Needed: 10,000 pinions a year that take the drive from a small brushed motor to a crown gear in a greased gearbox. From the motor's front face, its nose reaches 1.6 mm and its 2 mm shaft, with a knurl 2.08 mm over the crests, reaches 9.5 mm; the crown gear's 32 teeth, made for a 12-tooth pinion of module 0.5, lie between 4.85 and 6.15 mm, their disc 3.8 mm to one side of the shaft's axis, and another gear passes 4.1 mm to the other side. It turns at up to 9,600 rpm and carries about 3 N·mm when the wheel is held.

Torque is tiny here, about 1 N at the 3 mm pitch radius, so running quietly at 9,600 rpm and staying on the shaft matter more than strength. Acetal does the first, and moulding gives the teeth without cutting.

The twelve teeth are shifted outward by a quarter module. This thickens their roots and gives a tip radius of 3.6 mm, which clears the crown's disc by nearly 0.2 mm and the gear on the other side by about 0.5 mm. The bore is 1.98 mm, a press fit on the shaft that the knurl bites into, and 1.5 mm of material remains under the teeth to hold the press. At 4.4 mm long, the pinion covers the crown's teeth on both sides and leaves 0.8 mm to the motor's nose. One end of the bore has a 0.3 mm lead-in for pressing.

The model, in FreeCAD:

```python
"""Motor pinion; z = 0 is its end toward the motor, 2.4 mm from the motor's front face, and z runs away from the motor."""

import FreeCAD as App
import Part
from FreeCAD import Vector
from math import acos, cos, degrees, pi, radians, sin, tan

LEAD_IN = 0.3
MODULE, PRESSURE_ANGLE, SHIFT, BACKLASH = 0.5, 20, 0.25, 0.1
MOTOR_TEETH = 12
PRESS_BORE = 1.98
PINION_L = 4.4


def polar(radius, angle):
    return Vector(radius * cos(radians(angle)), radius * sin(radians(angle)), 0)


def gear_outline(teeth, shift):
    """Involute teeth, one of them on +x."""
    alpha, pitch_r = radians(PRESSURE_ANGLE), MODULE * teeth / 2
    base_r, root_r, tip_r = pitch_r * cos(alpha), pitch_r + MODULE * (shift - 1.25), pitch_r + MODULE * (shift + 1)
    thickness = MODULE * (pi / 2 + 2 * shift * tan(alpha)) - BACKLASH / 2

    def half_angle(radius):
        roll = acos(min(base_r / radius, 1))
        return degrees(thickness / (2 * pitch_r) + tan(alpha) - alpha - tan(roll) + roll)

    radii, step = (max(base_r, root_r), pitch_r, tip_r), 360 / teeth
    root_half, tip_half = half_angle(root_r), half_angle(tip_r)
    edges = []
    for k in range(teeth):
        middle = k * step
        rising = [polar(r, middle - half_angle(r)) for r in radii]
        falling = [polar(r, middle + half_angle(r)) for r in reversed(radii)]
        if root_r < base_r:
            edges.append(Part.LineSegment(polar(root_r, middle - root_half), rising[0]))
        edges.append(Part.Arc(*rising))
        edges.append(Part.Arc(rising[-1], polar(tip_r, middle), falling[0]))
        edges.append(Part.Arc(*falling))
        root_start = polar(root_r, middle + root_half)
        if root_r < base_r:
            edges.append(Part.LineSegment(falling[-1], root_start))
        edges.append(Part.Arc(root_start, polar(root_r, middle + step / 2), polar(root_r, middle + step - root_half)))
    return Part.Face(Part.Wire([edge.toShape() for edge in edges]))


def make_motor_pinion():
    pinion = gear_outline(MOTOR_TEETH, SHIFT).extrude(Vector(0, 0, PINION_L))
    pinion = pinion.cut(Part.makeCylinder(PRESS_BORE / 2, PINION_L))
    return pinion.cut(Part.makeCone(PRESS_BORE / 2 + LEAD_IN, PRESS_BORE / 2, LEAD_IN))


result = make_motor_pinion()
Part.show(result)
```
